- Closes a side brush's gearcase on a robot vacuum from above and carries the motor. 200,000 a year.
- Datum: brush axis, x towards the motor; height from the case's rim.
- The rim wraps radii of 15.4 mm at the brush axis, 10.6 at both gear shafts and 12.2 at the motor, with a waist hollowed to a radius of 5.6 round (8.3, ±20.4).
- Acetal spindle at (0, 0): 4.4 mm journal from -2.2 to +1.8, 150 rpm.
- Gear shafts (17.2, -5.3) and (15.0, 5.5): 2 mm pins ending at +1.0; their gears' tops are at -0.5 and -3.3.
- Motor at (26.8, 0), standing on the lid: 32 mm can, 6.4 mm collar 1.2 mm high, M2 holes 3.5 mm deep at (25.4, 7.9) and (28.2, -7.9).
- Chassis posts for 2.9 mm screws: (-19.5, 0) and (46.5, 0).
- Brush torque peaks at 0.12 N m.

One flat plate can hold the motor, both gear pins and the top of the spindle, so a single mould sets their centre distances at this end. Glass-filled nylon keeps those distances when the brush jams, and serves as a plain bearing at 150 rpm.

- **Plate:** 1.8 mm thick. An M2 × 4 screw from below then reaches 2.2 mm into the motor and stays clear of the hole's end.
- **Spindle:** a boss 2 mm deep lengthens the 4.6 mm bearing hole to 3.8 mm, which steadies the brush.
- **Pins:** pressed into blind holes that leave 0.6 mm of lid above them. Bosses come down to 0.2 mm above each gear and limit its end play.
- **Motor:** a 6.6 mm hole centres its collar.
- **Fastening:** the outline grows two ears over the chassis posts. The same two screws clamp lid, case and chassis together.

The gate lies away from the motor's seat, which must stay flat.

The model, in build123d:

```python
"""Brush case lid. Heights count from the ground under the robot; the case's rim lies at 32.6."""

from math import acos, atan2, cos, degrees, dist, radians, sin
from build123d import *

def polar(length, angle, start=(0, 0)):
    return start[0] + length * cos(radians(angle)), start[1] + length * sin(radians(angle))


def bearing(start, end):
    return degrees(atan2(end[1] - start[1], end[0] - start[0]))


DRAFT = 1
LEAD_IN = 0.3  # at the mouth of each press fit
CLEAR = 3.3
PIN_D = 2
PIN_FLOOR = 0.6
PINION = 12
BRUSH_STAGES = [(0.5, 32), (0.5, 32), (0.5, 52)]  # 30.8 to 1
FACE = 2.3
GEAR_GAP = 0.5
END_PLAY = 0.3


def tight(d):
    """The hole into which that diameter is pressed."""
    return d - min(0.01 * d, 0.08)


def centres(stage):
    return stage[0] * (PINION + stage[1]) / 2


def elbow(start, first, end, second):
    """The point at these two distances from start and end, left of the line between them."""
    span = dist(start, end)
    return polar(first, bearing(start, end) + degrees(acos((first**2 + span**2 - second**2) / (2 * first * span))), start)


MOTOR_HOLES = 8  # two M2 holes on a 16 circle
CASE_TOP = 32.6
CASE_LID = 1.8
CASE_SCREWS = [(-19.5, 0), (46.5, 0)]
BRUSH_SECOND = polar(centres(BRUSH_STAGES[2]), 20)
BRUSH_FIRST = elbow(BRUSH_SECOND, centres(BRUSH_STAGES[1]), (0, 0), centres(BRUSH_STAGES[2]) + 2)  # its pinion clears the spindle's teeth by 1
BRUSH_MOTOR = elbow(BRUSH_SECOND, centres(BRUSH_STAGES[1]) + 2, BRUSH_FIRST, centres(BRUSH_STAGES[0]))  # and the motor's pinion the lower gear's
BRUSH_MOTOR_TURN = 100
BRUSH_SHAFTS = [BRUSH_MOTOR, BRUSH_FIRST, BRUSH_SECOND, (0, 0)]
BRUSH_PLANES = [CASE_TOP - (k + 1) * (FACE + GEAR_GAP) for k in range(3)]


def poly(*corners):
    """A sketch through (x, y) or (x, y, corner radius)."""
    face = Face(Wire.make_polygon([c[:2] for c in corners]))
    for x, y, *radius in corners:
        if radius and radius[0]:
            face = face.fillet_2d(radius[0], [face.vertices().sort_by_distance((x, y, 0))[0]])
    return face if face.normal_at().Z > 0 else -face


def disc(d, at=(0, 0)):
    return Face(Wire.make_circle(d / 2, Plane(origin=(*at, 0))))


def discs(d, points):
    return [disc(d, p) for p in points]


def wrap(*circles, inset=0):
    """A sketch whose outline runs anticlockwise round the circles (x, y, r), as a belt would; a negative r is a hollow."""
    rings = [(x, y, r - inset) for x, y, r in circles]
    normals = [bearing(a, b) - degrees(acos((a[2] - b[2]) / dist(a[:2], b[:2]))) for a, b in zip(rings, rings[1:] + rings[:1])]
    edges = []
    for k, (ring, after) in enumerate(zip(rings, rings[1:] + rings[:1])):
        start, end = normals[k - 1], normals[k]
        turn = (end - start) % 360 if ring[2] > 0 else -((start - end) % 360)
        edges.append(Edge.make_three_point_arc(*[polar(ring[2], start + turn * t, ring) for t in (0, 0.5, 1)]))
        edges.append(Edge.make_line(polar(ring[2], end, ring), polar(after[2], end, after)))
    return Face(Wire(edges))


def band(start, end, width):
    return wrap((*start, width / 2), (*end, width / 2))


def prisms(sketches, start, end, angle=DRAFT, plane=Plane.XY):
    """Sketches extruded from start to end, narrowing by the draft angle (widening, if it is negative)."""
    solids, way = [], 1 if end > start else -1
    for sketch in sketches if isinstance(sketches, list) else [sketches]:
        for face in sketch.faces():
            solid = Solid.extrude(Pos(0, 0, start) * face, (0, 0, end - start))
            if angle:
                walls = [f for f in solid.faces() if abs(f.normal_at().Z) < 0.5]
                solid = solid.draft(walls, Plane(origin=(0, 0, start), z_dir=(0, 0, way)), angle)
            solids.append(plane.location * solid)
    return solids


def pad(sketches, start, end, angle=DRAFT, plane=Plane.XY):
    add(prisms(sketches, start, end, angle, plane))


def pocket(sketches, start, end, angle=DRAFT, plane=Plane.XY):
    add(prisms(sketches, start, end, angle, plane), mode=Mode.SUBTRACT)


def holes(d, points, start, end, plane=Plane.XY):
    pocket(discs(d, points), start, end, 0, plane)


def turned(*profile, at=(0, 0)):
    """The profile (radius, z) revolved about an upright axis."""
    return Pos(*at) * Solid.revolve(Plane.XZ.location * poly(*profile), 360, Axis.Z)


def press_holes(d, points, mouth, bottom):
    """Holes into which parts of that diameter are pressed, each with a lead-in."""
    r, depth = tight(d) / 2, LEAD_IN if bottom > mouth else -LEAD_IN
    add([turned((0, mouth), (r + LEAD_IN, mouth), (r, mouth + depth), (r, bottom), (0, bottom), at=p) for p in points], mode=Mode.SUBTRACT)


BRUSH_MOTOR_SCREWS = [polar(MOTOR_HOLES, BRUSH_MOTOR_TURN + turn, BRUSH_MOTOR) for turn in (0, 180)]


def case_outline(inset=0):
    waist = (8.3, 20.4)
    return wrap((0, 0, 15.4), (waist[0], -waist[1], -5.6), (*BRUSH_FIRST, 10.6), (*BRUSH_MOTOR, 12.2), (*BRUSH_SECOND, 10.6), (*waist, -5.6), inset=inset)


def case_flange():
    return case_outline() + band(*CASE_SCREWS, 7.4)


top = CASE_TOP + CASE_LID
with BuildPart() as lid:
    pad(case_flange(), CASE_TOP, top, 0)
    for shaft, plane in zip(BRUSH_SHAFTS[1:3], BRUSH_PLANES):
        pad(disc(4.2, shaft), CASE_TOP, plane + FACE + END_PLAY - 0.1, 0)
        press_holes(PIN_D, [shaft], plane + FACE + END_PLAY - 0.1, top - PIN_FLOOR)
    pad(disc(8), CASE_TOP, CASE_TOP - 2, 0)
    holes(4.6, [(0, 0)], CASE_TOP - 2, top)
    holes(6.6, [BRUSH_MOTOR], CASE_TOP, top)
    holes(2.3, BRUSH_MOTOR_SCREWS, CASE_TOP, top)
    holes(CLEAR, CASE_SCREWS, CASE_TOP, top)

result = lid.part
```
